Guests see this panel behind their food: it closes the tray side of a serving robot's front column. Heights are from the floor, x from the centre, y forward from the robot's middle. Steel beams with their faces at y = 205 carry four trays, whose undersides are at 340, 550, 760 and 970 mm. At 24 mm above each, 6 mm pins stand out at x = ±34, and 7.1 mm metal standoffs at x = 0 and ±68 reach to y = 202. Each tray also has a 19.7 × 7.7 mm connector centred 4.75 mm up and a 6 mm sensor window 64 mm up, both glued to the panel from behind. The column's white shell is 252 mm wide where it meets the panel at y = 218, and has screw bosses ending at y = 231, at x = ±110 and heights of 430, 735, 945 and 1,028 mm. Toward the foot the shell flares, with a radius of 84 mm, into the bay's rim at 302 mm, and its opening for the panel ends at x = ±178.6. A hood begins at 1,045.6 mm and the bay's floor is at 313. Sauce splashes and a 30 degree temperature swing are normal. 2,000 a year.

One dark ABS moulding, 3 mm thick, covers the column in one piece, so sauce finds no joints between trays. Its face is at y = 202, flush with the standoffs, which pass through 9.1 mm holes. The trays thus clamp on metal and don't squeeze the plastic, because the panel's back is relieved by 0.3 mm where it covers the beams. A full 3 mm wall would be exactly as thick as the standoffs are proud of the beams, so a panel moulded 0.1 mm too thick would take the clamping itself. With 2.7 mm there, such a panel still has 0.2 mm of play.

Pins locate it, but ABS grows more than the aluminium frame: over the 630 mm from lowest to highest pins, 630 × 57 × 10⁻⁶ × 30 = 1.1 mm. So only the lowest pins get round 6.3 mm holes. The others get upright slots 9 mm long. The standoffs' holes, and the relief round each beam, leave 1 mm each way, enough for a panel fitted near the middle of that temperature range.

Eight deep cups carry the screws back to the shell's bosses, with the heads sunk out of sight. The panel's edges are chamfered toward the trays. At the foot it widens and runs down to 287 mm, below the bay's floor, so that the joint there is covered.

The part in build123d (millimetres):

```python
"""Column liner, in its place on the robot: z is the height from the floor, and the front is -y, so that the brief's y = 202 is -202 here."""

import math
from functools import cache
from build123d import *

WALL = 3  # moulded covers
SEAM = 0.6  # between two covers
PLAY = 0.3  # on the diameter of the holes for pins and sensor windows
DRAFT = math.tan(math.radians(1))
BOTH = (1, -1)  # left, right
SILL_Z = 303
LINER_Y, SPLIT_Y, SIDE_Y = 202, 218, 180  # tray face; dark panel to white shell; ends of the bay's side walls
LEG_DRAFT = math.tan(math.radians(2))
LINER_X, LINER_Z = 178, 287  # where the liners end under the floor
COLUMN = (126, 84, 1100, 0)  # half width, radius of the flare, top, radius of the top corners
HOOD_Z = 1045  # seam between column and hood
CUP_Y = 231  # where the liners' screw cups meet the shells' bosses
COLUMN_SCREWS = [(s * 110, z) for z in (430, 735, 945, 1028) for s in BOTH]
BEAM_STANDOFF = 7.1
BEAM_X, BEAM_Z = 94, (12, 56)  # a beam's half width, and its lower and upper edge over the tray's underside
RELIEF, RELIEF_EDGE = 0.3, 1  # depth of the back's pockets over the beams, and their room round each beam
TRAY_Z = [340 + 210 * k for k in range(4)]
TRAY_WALL = 2.5
TRAY_FLOOR = 10
TRAY_SCREW_X = (-68, 0, 68)
TRAY_SCREW_Z = 24
FRAME_T = 4
UNDER_T = 2
FRAME_Z = TRAY_FLOOR - TRAY_WALL - FRAME_T
LEAD_Z = (UNDER_T + FRAME_Z) / 2  # the tray's flat lead
PLUG_SIZE = (20, 8)
PLUG_Z = LEAD_Z + 2
PEG_X = 34
PEG_D = 6
SENSOR_Z = 64
SENSOR_D = 6


def at(origin, up=(0, 0, 1), along=None):
    """A place whose z points along up."""
    return Location(Plane(origin, x_dir=along or ((0, 1, 0) if abs(up[0]) > 0.9 else (1, 0, 0)), z_dir=up))


def across(y):
    """The plane at y, with x to the left and z up; it faces the front."""
    return Plane.XZ.offset(-y)


def bends(points, closed=True):
    """Lines through points; a third number rounds that corner."""
    runs, spots = [], [Vector(*p[:2]) for p in points]
    for k, corner in enumerate(spots):
        radius = points[k][2] if len(points[k]) > 2 else 0
        if not radius:
            runs.append((corner, None, corner))
            continue
        back, on = (spots[k - 1] - corner).normalized(), (spots[(k + 1) % len(spots)] - corner).normalized()
        half = math.radians(back.get_angle(on)) / 2
        runs.append((corner + back * radius / math.tan(half), corner + (back + on).normalized() * radius * (1 / math.sin(half) - 1), corner + on * radius / math.tan(half)))
    edges = []
    for k, (start, middle, end) in enumerate(runs):
        if middle is not None:
            edges.append(Edge.make_three_point_arc(start, middle, end))
        following = runs[(k + 1) % len(runs)][0]
        if (closed or k + 1 < len(runs)) and (following - end).length > 1e-6:
            edges.append(Edge.make_line(end, following))
    return Wire(edges)


def polygon(points):
    return Face(bends(points))


def mirrored(points):
    """The outline that points make with their mirror image in x."""
    return polygon(points + [(-p[0], *p[1:]) for p in points[::-1]])


def ruled(faces):
    with BuildPart() as body:
        loft(faces, ruled=True)
    return body.part


def block(x, y, z):
    return Solid.make_box(x[1] - x[0], y[1] - y[0], z[1] - z[0], Plane((x[0], y[0], z[0])))


def turned(points, place=Location()):
    """An outline of (radius, z), revolved about the z of a place."""
    with BuildPart() as body:
        revolve(Plane.XZ * polygon(points), Axis.Z)
    return place * body.part


def peg(place, d, start, end, d_end=None):
    return turned([(0, start), (d / 2, start), ((d_end or d) / 2, end), (0, end)], place)


def cup(place, depth, bore, hole, floor=WALL):
    """A sunk screw seat whose foot stands on a place: its outside, and what is cored out of it."""
    mouth = bore / 2 + (depth + 1 - floor) * DRAFT
    return (peg(place, bore + 4, 0, depth - 1, 2 * mouth + 4),
            turned([(0, -1), (hole / 2, -1), (hole / 2, floor), (bore / 2, floor), (mouth, depth + 1), (0, depth + 1)], place))


def leg_profile(leg, inset):
    """A leg, here the column, seen from the front: upright sides that flare into the bay's rim."""
    half, flare, top, corner = leg
    sill = SILL_Z - (SPLIT_Y - SIDE_Y) * LEG_DRAFT
    return mirrored([(300, 200), (300, sill - inset), (half - inset, sill - inset, flare + inset), (half - inset, top - inset, corner and corner - inset)])


@cache
def liner_body(leg, end, depth):
    """A leg's dark liner, with a chamfer round its tray face, or what lies depth inside it."""
    rows = [(SPLIT_Y + depth, depth), (LINER_Y + 6 + 0.4 * depth, 1 + depth), (LINER_Y + depth, 7 + 0.4 * depth)]
    return ruled([across(end * y) * leg_profile(leg, inset) for y, inset in rows])


def liner_cups(end, screws):
    return [cup(at((x, end * CUP_Y, z), (0, -end, 0)), CUP_Y - LINER_Y, 6.6, 3.2, 2) for x, z in screws]


leg = COLUMN
end = -1
top = HOOD_Z
screws = COLUMN_SCREWS
leads = True

with BuildPart() as liner:
    add(liner_body(leg, end, 0))
    add(liner_body(leg, end, WALL), mode=Mode.SUBTRACT)
    add(block((-LINER_X, LINER_X), (SEAM - SPLIT_Y, SPLIT_Y - SEAM), (LINER_Z, top)), mode=Mode.INTERSECT)
    add([outside for outside, _ in liner_cups(end, screws)])
    add([core for _, core in liner_cups(end, screws)], mode=Mode.SUBTRACT)
    add([block((-BEAM_X - RELIEF_EDGE, BEAM_X + RELIEF_EDGE), (-LINER_Y - WALL - 1, RELIEF - LINER_Y - WALL), (z + BEAM_Z[0] - RELIEF_EDGE, z + BEAM_Z[1] + RELIEF_EDGE))
         for z in TRAY_Z], mode=Mode.SUBTRACT)  # so that the trays clamp the standoffs, not the panel
    with BuildSketch(across(end * LINER_Y)):
        with Locations(*[(x, z + TRAY_SCREW_Z) for z in TRAY_Z for x in TRAY_SCREW_X]):
            Circle(BEAM_STANDOFF / 2 + 1)
        with Locations(*[(s * PEG_X, TRAY_Z[0] + TRAY_SCREW_Z) for s in BOTH]):  # the lowest pins set its height, the others let it grow
            Circle((PEG_D + PLAY) / 2)
        with Locations(*[(s * PEG_X, z + TRAY_SCREW_Z) for z in TRAY_Z[1:] for s in BOTH]):
            SlotOverall(PEG_D + 3, PEG_D + PLAY, rotation=90)
        if leads:
            with Locations(*[(0, z + SENSOR_Z) for z in TRAY_Z]):
                Circle((SENSOR_D + PLAY) / 2)
            with Locations(*[(0, z + PLUG_Z) for z in TRAY_Z]):
                RectangleRounded(*PLUG_SIZE, 3)
    extrude(amount=WALL + 1, both=True, mode=Mode.SUBTRACT)

result = liner.part
```
